- Gives the lock screw of a removable sheet cover something to screw into.
- Is fixed for good to the inner edge of a folded steel return, 3 mm thick at most, 14 mm behind the cover's face. A few butt against the flat underside of a rail instead, 42 mm from the screw's axis.
- Lock: M8 screw with a 16 mm barrel that seats on the lug's front. The thread reaches 8 mm past that face. On a 3 mm return, the screw's axis is 42 mm from the return's far side. On a corner post, whose return is 1.5 mm DC01 sheet, it is 30.5 mm, and the lug has room to run on 11.5 mm past the return.
- The cover's own 14 mm deep edge also rests on the lug when someone leans on it.
- Pull on the closed cover: 200 N at the screw.
- Space behind is used by cables.
- Indoors; 500 a year.

A flat plate is enough, because the return or rail already reaches the right depth. I cut it by laser from 4 mm S235, which welds readily to the struts, and tap one M8 hole. Four millimetres give just over three turns of thread, adequate for a lock that is only pulled by hand, and the screw's 8 mm end passes through.

The hole lies 42 mm from the welded edge, as the lock requires, and 16 mm from the free one. The plate is 120 mm wide to give a long weld on a thin edge. A pull of 200 N acts at most 42 mm from the weld, so the stress in the plate there is 200 × 42/(120 × 4²/6) = 26 N/mm². The return is thinner and takes more: at 3 mm, 200 × 42/(120 × 3²/6) = 47 N/mm². On a corner post the weld crosses the plate 30 mm from the hole, and the 1.5 mm return takes 200 × 30/(120 × 1.5²/6) = 133 N/mm². That is just under the 140 N/mm² at which DC01 may begin to yield, so there the weld must run the plate's full width.

The flat shape takes little of the cable space. The corners are rounded by 2 mm.

The part in CadQuery (millimetres):

```python
"""Lock lug."""

import cadquery as cq

LUG_W, LUG_L, LUG_T, LUG_HOLE = 120, 58, 4, 42

lug = (
    cq.Workplane("XY", origin=(0, LUG_HOLE - LUG_L / 2, 0))
    .rect(LUG_W, LUG_L)
    .extrude(-LUG_T)
    .edges("|Z")
    .fillet(2)
    .faces(">Z")
    .workplane(origin=(0, 0, 0))
    .hole(8)
)

result = lug
```
